At the tip of a palletizing robot's arm, this body carries the drive that turns the load. Datum is the wrist pivot: a pin stepped 56, 50 and 49 mm and 272 mm long, through an arm tip that is 178 mm wide with its spacers. The drive's vertical axis lies 260 mm ahead. A motor stands on it, facing down at 120 mm below the pivot, with a 110 mm pilot and four M8 on a 145 mm circle; it is 130 mm square. A reducer hangs at 185 mm below, with a 160 mm pilot and twelve M8 on a 175 mm circle. A levelling rod pulls 325 mm ahead and 290 mm above the pivot, 165 mm to the right, on a 35 mm stub shaft whose collar seats 25 mm nearer the middle. Two clamps hold by one M6 each: one for the motor's cables, 133 mm to the left, 185 mm ahead and 120 mm below the pivot, and one for the gripper's cable and hose, 22 mm to the right, 130 mm ahead and 137 mm below. An M10 screw locks the pin from above, 112 mm to the right. The load is 180 kg, drive torque peaks at 1,030 N m, and the rod pulls about 5 kN at rest. 600 a year, in dust.

Load and drive hang ahead of the pin and tip the body forward; the rod holds it back. The right cheek therefore runs up to the rod's boss, while the left one only joins pin and drive and stays low, which leaves the motor open for its plugs.

Both cheeks are 41 mm deep and 184 mm apart, 27 mm clear of the motor on each side. The right one is pocketed 22 mm from inside to save weight at the arm's tip. A drum of 210 mm joins them below and takes the motor on top and the reducer underneath.

Ductile iron, cast in a package of cores, forms cheeks, drum and bosses in one piece. It is milled from four sides, and the seats of pin and drive are then finish-bored, each pair in one clamping, because motor and reducer must share an axis for their gears to run true. The pin's ears are bored 56 and 49 mm, so that each seat of the pin presses only over its own length. Two threaded holes in the drum fill and vent the reducer's oil.

The part in CadQuery (millimetres):

```python
"""Wrist housing."""

import math
import cadquery as cq

WRIST_REACH = 260
FRONT_TIE, FRONT_TIE_X = (325, 290), 165  # (y, z) and x, from the wrist pivot
STOCK = 3
DRAFT = 1.5
LEAD_IN = 0.8
DRILL_POINT = 140
JIG_POINT = 118
PITCH = {3: 0.5, 4: 0.7, 5: 0.8, 6: 1, 8: 1.25, 10: 1.5, 12: 1.75, 16: 2, 20: 2.5}
ZERO_PIN = 8  # with an axis at zero, a two-pin gauge enters a reamed hole on each side of its joint
PIN_BEARING = (50, 90, 28)
NEEDLE_BEARING = (35, 55, 37)
PIN_HEAD = 56
PIN_TIP = 49
WRIST_GAP = 89
WRIST_X = 136
EYE_OFFSET = 25
STUB_DEPTH = 14
WRIST_MOTOR_Z = -120
WRIST_CASE_Z = -185
WRIST_PILOT = 160
WRIST_CIRCLE = 175
EAR_BOSS = 84
WRIST_DRUM = 210
SMALL = {"circle": 145, "bolt": 8, "pilot": 110}
X, Y, Z, ORIGIN = cq.Vector(1, 0, 0), cq.Vector(0, 1, 0), cq.Vector(0, 0, 1), cq.Vector(0, 0, 0)
SIDES = (-1, 1)


def polar(radius, angle):
    return radius * math.cos(math.radians(angle)), radius * math.sin(math.radians(angle))


def bolt_circle(d, count, centre=ORIGIN, start=0.5):
    """Evenly spaced points, the first of them start pitches round from x."""
    return [cq.Vector(centre) + cq.Vector(*polar(d / 2, (k + start) * 360 / count)) for k in range(count)]


def rounded(plane, *corners):
    """A polygon through corners (u, v) or (u, v, radius); the first corner is sharp."""
    points = [cq.Vector(*c[:2]) for c in corners]
    outline = cq.Workplane(plane).moveTo(points[0].x, points[0].y)
    for k in range(1, len(corners)):
        p = points[k]
        if not any(corners[k][2:]):
            outline = outline.lineTo(p.x, p.y)
            continue
        back, on = (points[k - 1] - p).normalized(), (points[(k + 1) % len(points)] - p).normalized()
        half, radius = math.acos(back.dot(on)) / 2, corners[k][2]
        start, end = p + back * (radius / math.tan(half)), p + on * (radius / math.tan(half))
        middle = p + (back + on).normalized() * (radius / math.sin(half) - radius)
        outline = outline.lineTo(start.x, start.y).threePointArc((middle.x, middle.y), (end.x, end.y))
    return outline.close()


def belt(x, *wheels):
    """The outline, in the YZ plane at x, of a belt laid anticlockwise round circles (u, v, radius); a negative radius is a hollow."""
    runs = []
    for (u, v, r), (u2, v2, r2) in zip(wheels, wheels[1:] + wheels[:1]):
        heading = math.atan2(v2 - v, u2 - u) - math.asin((r2 - r) / math.hypot(u2 - u, v2 - v))
        out = cq.Vector(math.sin(heading), -math.cos(heading))
        runs.append((cq.Vector(u, v) + out * r, cq.Vector(u2, v2) + out * r2))
    outline = cq.Workplane("YZ", origin=(x, 0, 0)).moveTo(runs[0][0].x, runs[0][0].y)
    for (_, b), (c, _) in zip(runs, runs[1:] + runs[:1]):
        outline = outline.lineTo(b.x, b.y).tangentArcPoint((c.x, c.y), relative=False)
    return outline.close()


def spun(profile, at=ORIGIN, way=Z):
    """A profile of (radius, height) or (radius, height, fillet) revolved about a line."""
    solid = rounded("XZ", *profile).revolve(360, (0, 0, 0), (0, 1, 0)).val()
    return solid.moved(cq.Location(cq.Plane(cq.Vector(at), normal=way)))


def boss(at, way, d, height, edge=4, draft=DRAFT):
    """A drafted round boss that rises from a point, d across at its top."""
    return spun([(0, 0), (d / 2 + height * math.tan(math.radians(draft)), 0), (d / 2, height, edge), (0, height)], at, way)


def facing(way, at, d, stock=STOCK + 1):
    return [spun([(0, stock), (d / 2, stock), (d / 2, 0), (0, 0)], p, way) for p in at]


def seat(way, at, d, depth):
    """A bore that fits, with a lead-in."""
    r = d / 2
    return [spun([(0, 0.5), (r + LEAD_IN + 0.5, 0.5), (r, -LEAD_IN), (r, -depth), (0, -depth)], p, way) for p in at]


def rim_break(way, at, d):
    """The square edge that facing leaves round a cast boss, d across, is chamfered."""
    r = d / 2
    return [spun([(r - LEAD_IN - 0.5, 0.5), (r + 1, 0.5), (r + 1, -LEAD_IN - 1)], p, way) for p in at]


def drilled(way, at, d, depth, point=DRILL_POINT):
    tip = depth + d / 2 / math.tan(math.radians(point / 2))
    return [spun([(0, 1), (d / 2, 1), (d / 2, -depth), (0, -tip)], p, way) for p in at]


def pilot_drilled(way, at, d, depth, pilot, pilot_depth, point=DRILL_POINT):
    """A hole with the smaller, deeper drill under it."""
    tip = pilot_depth + pilot / 2 / math.tan(math.radians(point / 2))
    profile = [(0, 1), (d / 2, 1), (d / 2, -depth), (pilot / 2, -depth), (pilot / 2, -pilot_depth), (0, -tip)]
    return [spun(profile, p, way) for p in at]


def reamed(way, at, d, depth, run_out=2, point=DRILL_POINT):
    return pilot_drilled(way, at, d, depth, d - 0.25, depth + run_out, point)


def tapped(way, at, size, depth, pitch=0):
    pitch = pitch or PITCH[size]
    return pilot_drilled(way, at, size, depth, size - pitch, depth + 2 * pitch)


def zero_hole(*at, way=Y):
    return reamed(way, [at], ZERO_PIN, 8, 0.2, JIG_POINT)


def back_face(way, at, d=76):
    """The inner face of a fork's ear, cut through its pin bore."""
    return [spun([(0, 0), (d / 2, 0), (d / 2, -6), (0, -6)], p, way) for p in at]


def motor_seat(m, at, depth):
    return seat(Z, [at], m["pilot"], depth) + tapped(Z, bolt_circle(m["circle"], 4, at), m["bolt"], 15)  # blind, over the oil


def stub_seat(way, at, d):
    """A stub shaft is centred by its pilot, and a screw through it clamps its collar on the face."""
    return [*facing(way, [at], d), *seat(way, [at], NEEDLE_BEARING[0], STUB_DEPTH + 1),
            *tapped(way, [cq.Vector(at) - way * (STUB_DEPTH + 1)], 12, 25)]


def fork_bores(y, outside, gap, d):
    """The faces and the pin bores of a fork."""
    cuts = []
    for s, bore in zip(SIDES, (PIN_HEAD, PIN_TIP)):
        cuts += facing(X * s, [(s * outside, y, 0)], d)
        cuts += seat(X * s, [(s * outside, y, 0)], bore, outside - gap + 5)
        cuts += back_face(X * s, [(s * gap, y, 0)])
    return cuts


def lock_screw_hole(x, y, radius, way=-Y):
    return tapped(way, [cq.Vector(x, y, 0) + way * radius], 10, radius - 20)


HORN_BOSSES, HORN_PAD, SIDE_BOSS = [(300, 215), (298, 152)], (315, 258), (255, -130)
WRIST_CLAMP, HOSE_CLAMP = (3 - WRIST_X, 185, -120), (22, 130, -137)
WRIST_PLUGS = [(cq.Vector(0, WRIST_REACH, -140) + way * 104, way) for way in (cq.Vector(*polar(1, 75)), cq.Vector(*polar(1, 105)))]  # oil filler and vent


def wrist_housing_casting():
    inner, outer = WRIST_GAP + 3, WRIST_X - 3
    wrist = belt(-outer, (0, 0, 52), (150, -122, 34), (272, -132, 24)).extrude(outer - inner).faces("|X").edges().fillet(8)
    wrist = wrist.union(
        belt(inner, (0, 0, 52), (165, -140, 36), (318, -156, 20), (*FRONT_TIE, 47), (92, 50, -32))
        .extrude(outer - inner).faces("|X").edges().fillet(8)
    )
    wrist = wrist.cut(
        belt(inner - 2, (150, -70, 22), (306, -84, 18), (326, 222, 22), (290, 214, 14))
        .extrude(24, taper=10).faces(">X").edges().fillet(6)
    )
    wrist = wrist.cut(
        belt(outer + 2, (110, -62, 16), (176, -130, 24), (292, -130, 22), (300, 200, 16))
        .extrude(-8, taper=25).faces("<X").edges().fillet(3)
    )
    # a flat to stand on in the mill
    wrist = wrist.cut(cq.Workplane("XY", origin=(110, FRONT_TIE[0], FRONT_TIE[1] + 45)).circle(90 / 2).extrude(10))
    for p in HORN_BOSSES:
        wrist = wrist.union(boss((inner + 24, *p), -X, 26, 20, 3, 10))
    u, v = HORN_PAD
    wrist = wrist.union(belt(inner + 2, (u - 14, v, 10), (u + 14, v, 10)).extrude(-7, taper=10).faces("<X").edges().fillet(2))
    wrist = wrist.union(boss((2 - outer, *SIDE_BOSS), -X, 24, 6, 2, 10))
    wrist = wrist.union(boss((110, *FRONT_TIE), X, 76, FRONT_TIE_X - EYE_OFFSET + STOCK - 110, 2))
    wrist = wrist.union(
        cq.Workplane("XY", origin=(0, 205, -150)).rect(220, 150).extrude(WRIST_MOTOR_Z - 4 + 150)
        .edges("|Z").fillet(20).faces("|Z").edges().fillet(6)
    )
    wrist = wrist.union(spun([(0, WRIST_CASE_Z - STOCK), (WRIST_DRUM / 2, WRIST_CASE_Z - STOCK), (104, WRIST_MOTOR_Z - 2, 10),
                              (83, WRIST_MOTOR_Z - 2), (82, WRIST_MOTOR_Z + STOCK), (0, WRIST_MOTOR_Z + STOCK)], (0, WRIST_REACH, 0)))
    for s in SIDES:
        wrist = wrist.union(boss((s * 110, 0, 0), X * s, EAR_BOSS, WRIST_X + STOCK - 110, 2))
        wrist = wrist.union(boss((s * 110, 0, 0), X * -s, 68, 110 - WRIST_GAP + STOCK, 2))
    wrist = wrist.cut(spun([(0, -200), (WRIST_PILOT / 2 - STOCK, -200), (WRIST_PILOT / 2 - STOCK, -150, 4),
                            (52, -150), (52, -100), (0, -100)], (0, WRIST_REACH, 0)))
    return wrist.cut(cq.Workplane("YZ", origin=(-150, 0, 0)).circle((PIN_BEARING[0] - 6) / 2).extrude(300))


WRIST_HOUSING_CUTS = [
    *fork_bores(0, WRIST_X, WRIST_GAP, 90),
    *stub_seat(X, (FRONT_TIE_X - EYE_OFFSET, *FRONT_TIE), 82),
    *[tool for s in SIDES for tool in rim_break(X * s, [(s * WRIST_X, 0, 0)], EAR_BOSS)],
    *rim_break(-Z, [(0, WRIST_REACH, WRIST_CASE_Z)], WRIST_DRUM),
    *facing(-Z, [(0, WRIST_REACH, WRIST_CASE_Z)], 214),
    *seat(-Z, [(0, WRIST_REACH, WRIST_CASE_Z)], WRIST_PILOT, 30),
    *tapped(-Z, bolt_circle(WRIST_CIRCLE, 12, (0, WRIST_REACH, WRIST_CASE_Z)), 8, 18),
    *facing(Z, [(0, WRIST_REACH, WRIST_MOTOR_Z)], 167),
    *motor_seat(SMALL, (0, WRIST_REACH, WRIST_MOTOR_Z), 8),
]
WRIST_HOUSING_HOLES = [
    *lock_screw_hole(112, 0, 52, Z),
    *tapped(-X, [(WRIST_GAP + 7, *p) for p in HORN_BOSSES], 10, 16),
    *tapped(-X, [WRIST_CLAMP], 6, 11),
    *tapped(-Y, [HOSE_CLAMP], 6, 11),
    *tapped(-X, [(-WRIST_X - 1, *SIDE_BOSS)], 8, 14),
    *zero_hole(0, WRIST_REACH + 105, -170),
    *tapped(-X, [cq.Vector(WRIST_GAP - 2, *HORN_PAD) + Y * (s * 14) for s in SIDES], 6, 11),
]
for point, way in WRIST_PLUGS:
    WRIST_HOUSING_HOLES += tapped(way, [point], 10, 10, 1) + drilled(way, [point], 8, 56, JIG_POINT)

blank = wrist_housing_casting()
cuts = WRIST_HOUSING_CUTS + WRIST_HOUSING_HOLES

result = blank.cut(cq.Workplane("XY").newObject(cuts), clean=False)
```
